We need the bottom of a 600 mm wide switchgear panel. It closes the floor between two side frames and carries a voltage transformer of about 60 kg.

Measure from the panel's centre line, its front face and its underside.
- The side frames have 30 mm inward flanges along bottom, front and rear, which leave 540 mm between them.
- The rear sheet's inner face is 848 mm back.
- Two steel rails, 450 mm long and 40 wide, lie across the floor, centred 350 and 550 mm back. They carry the transformer.
- An earthing block, 40 mm wide, stands on the centre line, 76.5 to 86.5 mm back.
- The front door's lower edge is 82 mm up, and the door's rear edge stands 0.5 mm before the front face. Below the door, this part closes the front as well.

The room is damp. The closed panel must be IP4X: no 1 mm wire may get in. 300 a year.

Floor and front sill can be one folded sheet, so there is no seam at the front edge. I take 2 mm DC01, laser-cut, folded, welded between the side frames and then powder-coated against the damp.

The pan is 540 mm wide and fills the space between the flanges. Its sill rises 95 mm and returns 18 mm to the rear to stiffen the top edge. A sill of 80 mm would end 2 mm short of the door, and that gap would let a 1 mm wire in and miss IP4X. At 95 mm it laps 13 mm behind the door, with 0.5 mm between them, which keeps the wire out. At the back, a 25 mm flange lies against the rear sheet.

The rails do most of the carrying. Each rail end stops 45 mm from the pan's edge and brings 150 N, thus 6.8 N m. Spread over about 130 mm of 2 mm sheet, that is 78 MPa. The floor has no holes: rails and earthing block are welded on.

The part in build123d (millimetres):

```python
"""VT floor pan."""

from functools import cache
from math import atan2, cos, degrees, radians, sin
from build123d import *

def polar(r, angle, about=(0, 0)):
    return (about[0] + r * cos(radians(angle)), about[1] + r * sin(radians(angle)))


def heading(start, end):
    return degrees(atan2(end[1] - start[1], end[0] - start[0]))


DEPTH = 850
SHEET = 2
POST, PLINTH = 30, 95  # the sill laps 13 behind the door, against a 1 mm wire
VT_W = 600
CABLE_Y = 185
GLAND_OPENING = (280, 60)


def slots(length, width, spots, angle=0):
    with BuildSketch() as sketch:
        with Locations(*spots):
            SlotOverall(length, width, rotation=angle)
    return sketch.sketch


def outline(points):
    """A polygon; a third number rounds that corner."""
    corners = [p[:2] for p in points]
    if sum(a[0] * b[1] - a[1] * b[0] for a, b in zip(corners, corners[1:] + corners[:1])) < 0:
        corners.reverse()
    with BuildSketch() as sketch:
        Polygon(*corners, align=None)
        for u, v, r in (p for p in points if len(p) == 3):
            fillet(sketch.vertices().sort_by_distance((u, v, 0))[0], r)
    return sketch.sketch


def strip(points, t, r=None):
    """Section of bent sheet. The points follow the face that is outside at the first bend; r is the inside radius."""
    r = r or t
    ways = [heading(a, b) for a, b in zip(points, points[1:])]
    turns = [(b - a + 180) % 360 - 180 for a, b in zip(ways, ways[1:])]
    side = 90 if turns[0] > 0 else -90
    face, back = [points[0]], [polar(t, ways[0] + side, points[0])]
    for point, way, turn in zip(points[1:], ways, turns):
        outside = turn * side > 0
        face.append((*point, r + t * outside))
        back.append((*polar(t / cos(radians(turn / 2)), way + turn / 2 + side, point), r + t * (not outside)))
    return outline(face + [points[-1], polar(t, ways[-1] + side, points[-1])] + back[::-1])


def pad(sketch, start, end, axis="z", mode=Mode.ADD):
    """Extrudes along an axis; the sketch's u and v are the two other axes, in alphabetical order."""
    low, high = sorted((start, end))
    plane = {"x": Plane.YZ.offset(low), "y": Plane.XZ.offset(-high), "z": Plane.XY.offset(low)}[axis]
    extrude((plane * sketch).faces(), high - low, dir=plane.z_dir, mode=mode)


def cut(sketch, start, end, axis="z"):
    pad(sketch, start, end, axis, Mode.SUBTRACT)


BACK = DEPTH - SHEET


def floor_pan(width, sill, cables=False):
    half = width / 2 - POST
    with BuildPart() as piece:
        pad(strip([(18, sill), (0, sill), (0, 0), (BACK, 0), (BACK, 25)], SHEET), -half, half, "x")
        if cables:
            cut(slots(*GLAND_OPENING, [(0, CABLE_Y)]), 0, SHEET)  # no steel rings a single phase
    return piece.part


@cache
def make_vt_floor_pan():
    return floor_pan(VT_W, PLINTH)


result = make_vt_floor_pan()
```
